Two stacks of LR44 button cells in a toy have to be joined in series at their lower ends. The part that does it lives on the inside of the battery door. One per toy, 200,000 a year.

Origin in the middle between the stacks, on the face where the part lies on the door; x across, z toward the cells; mm. The stacks' axes are at x ±6.8, and the cells' end faces are at z 0.9. One stack shows its minus cap, 8.8 across, with the plus can 0.4 further back around it; the other shows its plus face. Springs at the far ends press the stacks down, so this part needn't give.

The door holds it by a plastic stud, 1.5 across, in the middle, whose head will be melted over to 2.7. A recess in the door, 0.3 deep and 0.1 clear of the part's outline all round, keeps it from turning on the stud. Room: 22 × 6. Current is 0.3 A at most. Damp hands will touch it, and it must stay bright.

Since the springs sit at the other end, this can be a plain strip. Brass 0.3 mm thick conducts and forms easily. At this volume a progressive die makes it in one pass, and nickel plating keeps it bright.

The strip is 19 × 5 mm with 1 mm corners, so no sharp corner meets a finger. Over the 13.6 mm between the stacks it has about half a milliohm, which is nothing at 0.3 A.

Two pips are pressed up 0.6 mm at x ±6.8. They bridge the distance to the cells and put the contact on a spot 1.2 mm across, where pressure is high and dirt is pushed aside. They also keep the flat strip a full millimetre from the plus can round the minus cap, so it can't short that cell.

A 1.7 mm hole in the middle fits over the stud and is well covered by its 2.7 mm head.

CAD program (build123d, mm):

```python
"""Door contact."""

from functools import cache
from math import radians, tan
from build123d import *

FINE_DRAFT = 0.5  # degrees; what boss() takes unless told, and the pips are given 45
BAY_X = 6.8
BRIDGE = (19, 5)
BRIDGE_R = 1
BRIDGE_T = 0.3
BRIDGE_HOLE = 1.7
PIP_D = 1.2
PIP_H = 0.6
LOW = (Align.CENTER, Align.CENTER, Align.MIN)


def both(shape):
    """A feature and its mirror image on the other side."""
    return [shape, shape.mirror(Plane.YZ)]


def boss(at, d, zs, draft=FINE_DRAFT):
    """A round boss, or the core pin of a hole, d across at zs[0]."""
    height = abs(zs[1] - zs[0])
    with BuildPart() as feature:
        with Locations(Plane((*at, zs[0]), x_dir=(1, 0, 0), z_dir=(0, 0, zs[1] - zs[0]))):
            if draft:
                Cone(d / 2, d / 2 - height * tan(radians(draft)), height, align=LOW)
            else:
                Cylinder(d / 2, height, align=LOW)
    return feature.part


@cache
def make_door_contact():
    """Joins the two stacks of cells, with a pip under each."""
    with BuildPart() as bridge:
        with BuildSketch():
            RectangleRounded(*BRIDGE, BRIDGE_R)
            Circle(BRIDGE_HOLE / 2, mode=Mode.SUBTRACT)
        extrude(amount=BRIDGE_T)
        add(both(boss((BAY_X, 0), PIP_D + 2 * PIP_H, (BRIDGE_T, BRIDGE_T + PIP_H), 45)))
        add(both(boss((BAY_X, 0), PIP_D + 2 * PIP_H, (0, PIP_H), 45)), mode=Mode.SUBTRACT)
    return bridge.part


result = make_door_contact()
```
